On an underwater camera's fork each arm has a flat outer face, which needs a sealed cover. One arm carries a gear train, the other the head's wires; one part should serve both.

Datum: the tilt axis (x = 0, forward positive) and the arm's face (height 0).

- The arm's face runs from x = -104 to +24 and is 60 mm wide. Ahead of it the arm's tip stands 11 mm high, with 45 degree bevels.
- Gears: tip diameters of 30.4, 27.2, 27.2 and 16 mm at x = 0, -27.2, -52.8 and -72.8, up to 8.5 mm high.
- The two middle gears run loose on pins. Their 10 mm hubs end at 8.9 mm, and the cover must keep them on.
- On the other arm the wires bend out to 10.5 mm between x = -20 and 0.
- The face of that other arm is also open to the tilt motor's room, from x = -92 to -55 and 46 mm wide across the middle. The seal must enclose this opening.
- IP68, with knocks from pipe walls.
- The arm may be threaded. 240 a year.

Two contents, one shape: I make the part symmetrical about its long axis, so it fits either arm when turned over. It is milled from 6061-T6 and anodised.

The outside continues the tip's 11 mm height and 45 degree bevels, so there is no step between the two. The main pocket is 9 mm deep under a 2 mm roof. That leaves the loose gears' hubs 0.1 mm below the roof, and the cover itself keeps them on their pins.

The wires need more height, but only near the tilt axis. There the pocket goes 11 mm deep, and a pad 2 mm proud of the outside keeps the roof at 2 mm.

An O-ring of 1.5 mm cord lies in a groove round the pocket. Toward the rear the groove swings out, because the motor's opening is wider than the pocket; it passes 2 mm outside the opening's two 37 mm sides, which run along the arm. Six M2.5 cap screws along the bevelled edges and one M2.5 button screw at the rear end press it down, all outside the seal.

The part in CadQuery (millimetres):

```python
"""Fork cover, drawn in its place on the fork: the tilt axis is at x = 328, z = 0, the arm's face at y = 37, and heights run along +y."""

import cadquery as cq

SIDES = (-1, 1)
CLEAR = 2.9
COUNTERBORE = 5.2
FORK_X = (224, 364)
FORK_W = 48
FORK_H = 35
FORK_SIDE = 19
FORK_SEAM = 37
COVER_END = 352
COVER_SCREWS = (229, 286, 344)
COVER_SCREW_Z = 26
COVER_REAR_SCREW = 228.5
COVER_ROOM = ((235, 344.5), (-17.5, 17.5))
CORD = 1.5


def panel(u, v, radius, y, height):
    """A block over the ranges u in x and v in z, with round corners, that rises from y."""
    return (
        cq.Workplane("XZ", origin=(0, y, 0))
        .moveTo(sum(u) / 2, sum(v) / 2)
        .rect(u[1] - u[0], v[1] - v[0])
        .extrude(-height)
        .edges("|Y")
        .fillet(radius)
    )


def cover_seal_path():
    side = [(232, 26), (274, 26), (279, 21), (COVER_ROOM[0][1] + 3.5, 21)]
    points = [(x, -z) for x, z in side] + side[::-1]
    wire = cq.Wire.makePolygon([cq.Vector(x, FORK_SEAM, z) for x, z in points], close=True)
    face = cq.Face.makeFromWires(wire)
    return face.fillet2D(8, face.Vertices()).outerWire()


def cord_groove(path, cord):
    """An O-ring's groove along the path: squeezed by a quarter, filled to three quarters."""
    edges = path.offset2D(0.7 * cord) + path.offset2D(-0.7 * cord)
    return (
        cq.Workplane("XZ", origin=(0, FORK_SEAM, 0))
        .newObject(edges)
        .toPending()
        .extrude(-0.75 * cord)
    )


# The part of the fork's eight-sided section between the seam and the outer face
seam_z = FORK_SIDE + FORK_W - FORK_SEAM
body = (
    cq.Workplane("YZ", origin=(FORK_X[0], 0, 0))
    .polyline([(FORK_SEAM, -seam_z), (FORK_W, -FORK_SIDE), (FORK_W, FORK_SIDE), (FORK_SEAM, seam_z)])
    .close()
    .extrude(COVER_END - 0.2 - FORK_X[0])
)

boss = panel((303, 349), (-14, 14), 7, FORK_W, 2).faces(">Y").edges().chamfer(1.5)
body = body.union(boss)

body = body.cut(panel(*COVER_ROOM, 5.5, FORK_SEAM, FORK_W - FORK_SEAM - 2))
body = body.cut(
    panel((307, COVER_ROOM[0][1]), (-10.5, 10.5), 5.5, FORK_SEAM, FORK_W - FORK_SEAM)
)  # the head's loom turns in here
body = body.cut(cord_groove(cover_seal_path(), CORD))

# This plane reads (z, x); its normal is +y
outer_face = cq.Workplane("ZX", origin=(0, FORK_W, 0))
body = (
    body.copyWorkplane(outer_face)
    .pushPoints([(s * COVER_SCREW_Z, x) for x in COVER_SCREWS for s in SIDES])
    .cboreHole(CLEAR, COUNTERBORE, FORK_W - FORK_SEAM - 2, depth=FORK_W - FORK_SEAM)
)
body = (
    body.copyWorkplane(outer_face)
    .pushPoints([(0, COVER_REAR_SCREW)])
    .hole(CLEAR, depth=FORK_W - FORK_SEAM)
)

result = body
```
